In a worn wrist aid, two 14 mm thick nylon bars are each held 43 mm above a seat by two M4 screws, 30 mm apart, that pass through a hollow plastic block at least 15 mm wide. One seat is an aluminium band with a 7.2 mm hole round each screw, the other the 7 mm ends of two metal nuts in a plastic floor. Design the spacer round each screw, so that no preload rests on plastic and the pair alone can carry 10 N·m of twist about an axis parallel to the screws. The bar has a 6.5 mm hole, 10.5 mm long below the sunk screw head; the room is damp and disinfected, and 200 spacers are needed a year.

Twist splits into a sideways force on each spacer: 10 N·m / 30 mm = 333 N. Held square at both ends, it bends by 333 × 43/2 = 7.2 N·m, greatest at the ends and nothing in the middle. The outside follows that: 9 mm at both ends, 7 mm at the middle, with 0.8 mm radii at the roots. At 9 mm over the 4.3 mm bore the stress is about 105 MPa before preload.

An 11 mm collar, 2 mm thick, at each end gives the square seating that this bending needs; over a nut, its rim leans on plastic. Above the upper collar a 6.44 mm spigot fills the bar's hole for its full 10.5 mm. It locates the bar sideways and meets the screw's head, so the clamping runs through metal. This spigot is the weakest section. If it takes the whole 7.2 N·m, it sees about 340 MPa before preload. In aluminium 6061-T6, which yields at about 275 MPa, the pair would miss its 10 N·m by a fifth. So the alloy is 7075-T6, which yields at about 500 MPa. That leaves 160 MPa for the preload, or 2.9 kN on the spigot's 18 mm², and the spigot must still be tested.

It is turned from aluminium 7075-T6, drilled from both ends because the bore is 53.5 mm long, and anodised against the damp.

The part in CadQuery (millimetres):

```python
"""Bar sleeve."""

import cadquery as cq

BAR_T = 14
SCREW_SUNK = 3.5
SPOOL_L = 43
SPOOL_D = 7
SPOOL_COLLAR_D = 11
SPOOL_COLLAR_H = 2
SPOOL_BORE = 4.3
BAR_HOLE = 6.5
SPOOL_ROOT_D, SPOOL_ROOT_R = 9, 0.8  # a sleeve's waist swells toward both collars, where the bar's twist bends it most
SPOOL_SPIGOT = BAR_T - SCREW_SUNK  # the weakest section: it needs aluminium 7075-T6
SPOOL_PROFILE = [(SPOOL_BORE / 2, 0), (SPOOL_COLLAR_D / 2 - 0.3, 0), (SPOOL_COLLAR_D / 2, 0.3), (SPOOL_COLLAR_D / 2, SPOOL_COLLAR_H),
                 (SPOOL_ROOT_D / 2, SPOOL_COLLAR_H), (SPOOL_D / 2, SPOOL_L / 2), (SPOOL_ROOT_D / 2, SPOOL_L - SPOOL_COLLAR_H),
                 (SPOOL_COLLAR_D / 2, SPOOL_L - SPOOL_COLLAR_H), (SPOOL_COLLAR_D / 2, SPOOL_L), (BAR_HOLE / 2 - 0.03, SPOOL_L),
                 (BAR_HOLE / 2 - 0.03, SPOOL_L + SPOOL_SPIGOT - 0.2), (BAR_HOLE / 2 - 0.23, SPOOL_L + SPOOL_SPIGOT), (SPOOL_BORE / 2, SPOOL_L + SPOOL_SPIGOT)]

result = (
    cq.Workplane("XZ")
    .polyline(SPOOL_PROFILE)
    .close()
    .revolve(360, (0, 0), (0, 1))
    .edges("%CIRCLE")
    .filter(lambda e: abs(e.radius() - SPOOL_ROOT_D / 2) < 1e-6)
    .fillet(SPOOL_ROOT_R)
)
```
